- Guides a sprung drive wheel up and down; two posts, 168 mm apart, serve each wheel.
- Datum: top of the plate on which the post stands. An M6 x 16 screw comes up through that 6 mm plate.
- A cover's underside lies 140 above the datum, on a 1.6 washer over the post, held by an M6 x 16 screw through 3 mm.
- Two polymer bushes of 12.08 bore slide on it. Over the full travel they cover 2 to 28 and 85 to 111 above the datum.
- Side load from the lower bush: up to 165 N, at most 25 above the datum. A spring pulls the post with 54 N.
- Floor dust, splashes, constant small movements.
- The post must be held from turning while its screws are tightened.
- 1,200 a year.

This is a bearing surface first and a beam second. At the lower bush the bending moment is 165 × 25 × 113/138 = 3.4 N m, which gives 20 MPa in a 12 mm bar. Wear and splashes decide the material: ground shafting with a hard skin, bought at the finished diameter, so the running surface needs no further work. Common shafting steel would rust here, and the rust would wear the bushes, so it must be ordered in a hardening stainless steel such as X46Cr13.

Its soft core can be drilled and tapped. Each end has an M6 thread 15 mm deep, more than either screw enters. The length is 140 − 1.6 = 138.4 mm, and 0.5 mm chamfers lead the bushes on.

Two milled flats, 10 mm across and 12 mm long, take a spanner. They lie from 49 to 61 mm above the foot, between the two bushes' ways, so no bush runs over their edges in service.

CAD program (build123d, mm):

```python
"""Post. Ground shafting with a hard skin and a soft core. It is screwed down with the wheel plate, which carries the bushes, already on both posts; that sets the pair parallel."""

from build123d import *

HEM_Z = 30
PLATE_T = 6
BASE_Z = HEM_Z - PLATE_T
TAP_DEPTH = 15
TAB_Z1 = 123
POST_D = 12
POST_FLATS, POST_FLATS_L, POST_FLATS_AT = 10, 12, 55  # for a spanner, between the bushes' ways
RETAINER_FLANGE_T = 3
SPRING_L = 38
PRELOAD_WASHER = (12, 6.4, 1.6)  # each unit is set to 140 N on a scale, with none, one or two on top of each post: 7 N a step
SPRING_Z = TAB_Z1  # it stands on the wheel plate
GUARD_Z = SPRING_Z + SPRING_L + RETAINER_FLANGE_T
POST_L = GUARD_Z - PRELOAD_WASHER[2] - BASE_Z
PITCH = {3: 0.5, 4: 0.7, 5: 0.8, 6: 1, 8: 1.25}
BASE = (Align.CENTER, Align.CENTER, Align.MIN)
TOP = (Align.CENTER, Align.CENTER, Align.MAX)


def tapped(places, size, depth):
    """Blind threads, drilled three pitches deeper."""
    with Locations(*places):
        Cylinder(size / 2, depth, align=TOP, mode=Mode.SUBTRACT)
        Cylinder((size - PITCH[size]) / 2, depth + 3 * PITCH[size], align=TOP, mode=Mode.SUBTRACT)


with BuildPart() as post:
    Cylinder(POST_D / 2, POST_L, align=BASE)
    chamfer(post.edges().filter_by(GeomType.CIRCLE), 0.5)
    tapped([Plane.XY.offset(POST_L), Plane.YX], 6, TAP_DEPTH)
    with Locations(*((0, s * (POST_FLATS + POST_D) / 2, POST_FLATS_AT) for s in (-1, 1))):
        Box(POST_D, POST_D, POST_FLATS_L, mode=Mode.SUBTRACT)

result = post.part
```
